This piece carries a small servo motor on its machine and holds the front bearing. Distances run rearward from the mounting face, about the shaft's axis.

- Machine: 40 mm square face, pilot 30 h7 x 2.5 mm, M4 socket screws on a 46 mm circle, heads behind the face.
- Shaft 8 mm, turning.
- Bearing 22 x 7 mm from 2.4 mm, free to slide; a wave washer 21.6 mm across fills 1.2 mm before it.
- Stator housing from 12.5 mm: bore 37 mm, 2.9 mm deep, sealed by an O-ring of 1 mm cord; a 2 mm dowel at (10.2, -17.6) clocks it.
- Four M2.5 screws at (±17.6, ±10.2), put in from the front, heads 4.5 x 2.5 mm, nothing proud.
- Winding: 20 to 33.6 mm across, reaching forward to 9.7 mm; tabs at 15.8 to 16.4 mm radius reach 8.5 mm.
- Loads: 111 N on the bearing, 59 N lengthwise, 0.95 N m.
- Up to 95 °C; heat leaves through this piece.
- 20,000 a year.

The piece needs accurate seats, a hollow back and good heat flow, 20,000 times a year. I die-cast it in A380 and turn only what locates something. The pilot is turned on the bearing seat, so the two run true.

The flange is 4 mm thick. Behind it the corners are hollowed to R3.8 about each M4 hole, which clears a 7 mm head. The M2.5 heads sit in 4.9 mm wide notches, 4.3 mm deep and open to the sides, so they end 1.8 mm below the face. The notches draw forward with the die and need no slide.

The bearing sits in a boss 26 mm across, with a 2 mm wall; 111 N over 22 x 7 mm is only 0.7 MPa. The seat begins at 1.2 mm to take the washer. Around the boss the casting is hollow to 3.5 mm, where the winding's tabs end freely.

A spigot of 36.96 mm, 2.8 mm long, enters the housing and carries the O-ring's groove. The shaft passes through 9.5 mm, 0.75 mm clear all round.

CAD program (build123d, mm):

```python
"""Front bracket."""

import functools
import math
from build123d import *

FRAME = 40
HALF = FRAME / 2
FLANGE_T = 4
FLANGE_CORNER_R = 3.7
MOUNT_PCD = 46
MOUNT_D = 4.5
PILOT_D = 30
PILOT_H = 2.5
PILOT_RECESS_D = 25.4
PILOT_RECESS_DEPTH = 0.6
SHAFT_PASSAGE_D = 9.5
TIE_X, TIE_Y = 17.6, 10.2
LOBE_R = HALF - TIE_X
CORNER_R = 20.5
CORNER_BLEND_R = 1
NOTCH_R = 2.45
NOTCH_DEPTH = 4.3
TIE_HOLE_D = 2.8
HOUSING_AT = 12.5
STOCK = 0.4  # left on a casting for turning
BOSS_DRAFT, ROOM_DRAFT = 3, 1.2  # degrees
LEAD_IN = 0.3
REGISTER_D = 37
SPIGOT_D = REGISTER_D - 0.04
SPIGOT_BORE, SPIGOT_CAST_BORE = 34, 33.6
SPIGOT_L, SPIGOT_EDGE = 2.8, 0.2
GROOVE_FROM, GROOVE_W, GROOVE_D = 0.5, 1.3, 35.45  # in the spigot; squeezes the O-ring by 22% and is 78% full
DOWEL_D = 2
DOWEL_L = 8
DOWEL_OUT = 3.5
DOWEL_SPARE = 1  # hole beyond a dowel's end
FRONT_BEARING = dict(d=22, w=7, inner=12.5, seal=18, ball=4)
SEAT_PLAY = 0.02  # H7
WAVE_H = 1.2
WAVE_AT = 1.2
FRONT_BEARING_AT = WAVE_AT + WAVE_H
FRONT_SHOULDER_AT = FRONT_BEARING_AT + FRONT_BEARING["w"]
FRONT_BOSS_D = 26
FRONT_WALL_AT, FRONT_BORE_AT = 3.5, 9.5
ON_END = (Align.CENTER, Align.CENTER, Align.MIN)
CORNERS = ((1, 1), (-1, 1), (-1, -1), (1, -1))


def polar(radius, angle):
    return radius * math.cos(math.radians(angle)), radius * math.sin(math.radians(angle))


def lean(height, angle):
    """How far a drafted wall moves over its height."""
    return height * math.tan(math.radians(angle))


TIE_PLACES = [(sx * TIE_X, sy * TIE_Y) for sx, sy in CORNERS]
MOUNT_PLACES = [polar(MOUNT_PCD / 2, 45 + 90 * k) for k in range(4)]
DOWEL_PLACE = (TIE_Y, -TIE_X)  # in a lobe that has no tie screw


def half_section(points, plane=Plane.XZ):
    """A closed outline of (radius, z) or (radius, z, corner radius), for a revolve about z."""
    with BuildSketch() as section:
        with BuildLine():
            Polyline(*[p[:2] for p in points], close=True)
        make_face()
        for r, z, corner in (p for p in points if len(p) == 3):
            fillet(section.vertices().sort_by_distance((r, z))[0], corner)
    return plane * section.sketch


def body_section(z, full, inset=0.0):
    """The body's outline at height z: full or relieved corners, drawn in by inset."""
    lobe, other, origin = Vector(TIE_X, TIE_Y), Vector(TIE_Y, TIE_X), Vector(0, 0)
    lobe_r = LOBE_R - inset

    def arc(centre, a, b):
        return a, centre + (a + b - centre * 2).normalized() * (a - centre).length, b

    if full:
        far, near = CORNER_R + CORNER_BLEND_R, LOBE_R + CORNER_BLEND_R
        turn = math.degrees(math.acos((far**2 + lobe.length**2 - near**2) / (2 * far * lobe.length)))
        hollow = lobe.normalized().rotate(Axis.Z, turn) * far
    else:
        hollow = Vector(MOUNT_PLACES[0])
    mirrored = lambda v: Vector(v.Y, v.X)
    side, waist = Vector(HALF - inset, TIE_Y), lobe + (hollow - lobe).normalized() * lobe_r
    arcs = [arc(lobe, side, waist), arc(other, mirrored(waist), mirrored(side))]
    if full:
        foot = hollow.normalized() * (CORNER_R - inset)
        arcs += [arc(hollow, waist, foot), arc(origin, foot, mirrored(foot)), arc(mirrored(hollow), mirrored(foot), mirrored(waist))]
    else:
        arcs += [arc(hollow, waist, mirrored(waist))]
    with BuildSketch() as section:
        with BuildLine():
            for quarter in (0, 90, 180, 270):
                Line(Vector(side.X, -side.Y).rotate(Axis.Z, quarter), side.rotate(Axis.Z, quarter))
                for points in arcs:
                    ThreePointArc(*[p.rotate(Axis.Z, quarter) for p in points])
        make_face()
    face = section.face()
    return Pos(0, 0, z) * (face if face.normal_at().Z > 0 else -face)


def drilled_hole(d, depth):
    """A blind hole from z = 0 upward, with the drill's point."""
    with BuildPart() as hole:
        revolve(half_section([(0, 0), (d / 2, 0), (d / 2, depth), (0, depth + lean(d / 2, 31))]), Axis.Z)
    return hole.part


def spigot_cut(face, way):
    """What the lathe takes off round a spigot that stands on the face at that z and points that way, with its O-ring groove."""
    r, groove_r, end, out = SPIGOT_D / 2, GROOVE_D / 2, face + way * SPIGOT_L, face + way * (SPIGOT_L + 2)
    near, far = face + way * GROOVE_FROM, face + way * (GROOVE_FROM + GROOVE_W)
    return half_section([(r, face), (30, face), (30, out), (15, out), (15, end), (r - SPIGOT_EDGE, end), (r, end - way * SPIGOT_EDGE),
                         (r, far), (groove_r, far), (groove_r, near), (r, near)])


def spigot_bore_cut(end, floor):
    """The bore of a spigot that ends at that z; it takes the potted end turns."""
    r, way = SPIGOT_BORE / 2, math.copysign(1, floor - end)
    return half_section([(r - 1, end), (r + SPIGOT_EDGE, end), (r, end + way * SPIGOT_EDGE), (r, floor), (r - 1, floor)])


@functools.cache
def front_bracket_casting():
    """As it leaves the die, which parts behind the flange."""
    pilot_r, boss_r, seat_r = PILOT_D / 2 + STOCK, FRONT_BOSS_D / 2, FRONT_BEARING["d"] / 2 - STOCK
    spigot_end, mouth_r = HOUSING_AT + SPIGOT_L + STOCK, SPIGOT_CAST_BORE / 2
    with BuildPart() as casting:
        with BuildSketch(Plane.XY.offset(FLANGE_T)):
            RectangleRounded(FRAME, FRAME, FLANGE_CORNER_R)
        extrude(amount=-FLANGE_T - STOCK, taper=2)
        root_r = pilot_r + lean(PILOT_H, BOSS_DRAFT)
        revolve(half_section([(0, -PILOT_H - STOCK), (pilot_r, -PILOT_H - STOCK), (root_r, -STOCK, 0.8), (root_r + 1.5, -STOCK), (root_r + 1.5, 1), (0, 1)]), Axis.Z)
        extrude(body_section(FLANGE_T, full=False), amount=HOUSING_AT + STOCK - FLANGE_T, taper=1)
        with Locations((0, 0, HOUSING_AT)):
            Cone(SPIGOT_D / 2 + STOCK + 0.1, SPIGOT_D / 2 + STOCK, spigot_end - HOUSING_AT, align=ON_END)
        # room for the end turns, the bearing boss and the shaft's passage
        revolve(half_section([
            (0, -4), (SHAFT_PASSAGE_D / 2 - STOCK - 0.3, -4), (SHAFT_PASSAGE_D / 2 - STOCK, WAVE_AT + STOCK),
            (seat_r - lean(FRONT_BEARING["w"] + 1, BOSS_DRAFT), WAVE_AT + STOCK, 0.8), (seat_r, FRONT_SHOULDER_AT), (boss_r, FRONT_SHOULDER_AT),
            (boss_r + lean(FRONT_SHOULDER_AT - FRONT_WALL_AT, BOSS_DRAFT + 1), FRONT_WALL_AT, 1),
            (mouth_r - lean(spigot_end - FRONT_WALL_AT, ROOM_DRAFT), FRONT_WALL_AT, 1), (mouth_r, spigot_end), (0, spigot_end)]), Axis.Z, mode=Mode.SUBTRACT)
        add(front_notches(), mode=Mode.SUBTRACT)
    return casting.part


def front_notches():
    """Open pockets in the flange's sides, for the heads of the tie screws."""
    with BuildPart() as notches:
        with BuildSketch(Plane.XY.offset(NOTCH_DEPTH)):
            with Locations(*[(x + math.copysign(3, x), y) for x, y in TIE_PLACES]):
                SlotCenterToCenter(6, 2 * NOTCH_R)
        extrude(amount=-NOTCH_DEPTH - 1, taper=-BOSS_DRAFT)
    return notches.part


pilot_r, recess_r, passage_r, seat_r = PILOT_D / 2, PILOT_RECESS_D / 2, SHAFT_PASSAGE_D / 2, (FRONT_BEARING["d"] + SEAT_PLAY) / 2
floor = PILOT_RECESS_DEPTH - PILOT_H
with BuildPart() as bracket:
    add(front_bracket_casting())
    # flange face, pilot and its recess, shaft passage and bearing seat
    revolve(half_section([
        (0, -5), (30, -5), (30, 0), (pilot_r, 0), (pilot_r, LEAD_IN - PILOT_H), (pilot_r - LEAD_IN, -PILOT_H), (recess_r, -PILOT_H),
        (recess_r - PILOT_RECESS_DEPTH, floor), (passage_r, floor), (passage_r, WAVE_AT), (seat_r, WAVE_AT),
        (seat_r, FRONT_SHOULDER_AT - LEAD_IN), (seat_r + LEAD_IN, FRONT_SHOULDER_AT), (0, FRONT_SHOULDER_AT)]), Axis.Z, mode=Mode.SUBTRACT)
    revolve(spigot_cut(HOUSING_AT, 1), Axis.Z, mode=Mode.SUBTRACT)
    revolve(spigot_bore_cut(HOUSING_AT + SPIGOT_L, FRONT_BORE_AT), Axis.Z, mode=Mode.SUBTRACT)
    with Locations(Location((*DOWEL_PLACE, HOUSING_AT), (180, 0, 0))):
        add(drilled_hole(DOWEL_D, DOWEL_L - DOWEL_OUT + DOWEL_SPARE), mode=Mode.SUBTRACT)
    with Locations(*MOUNT_PLACES):
        Cylinder(MOUNT_D / 2, FLANGE_T, align=ON_END, mode=Mode.SUBTRACT)
    with Locations(*TIE_PLACES):
        Cylinder(TIE_HOLE_D / 2, HOUSING_AT, align=ON_END, mode=Mode.SUBTRACT)

result = bracket.part
```
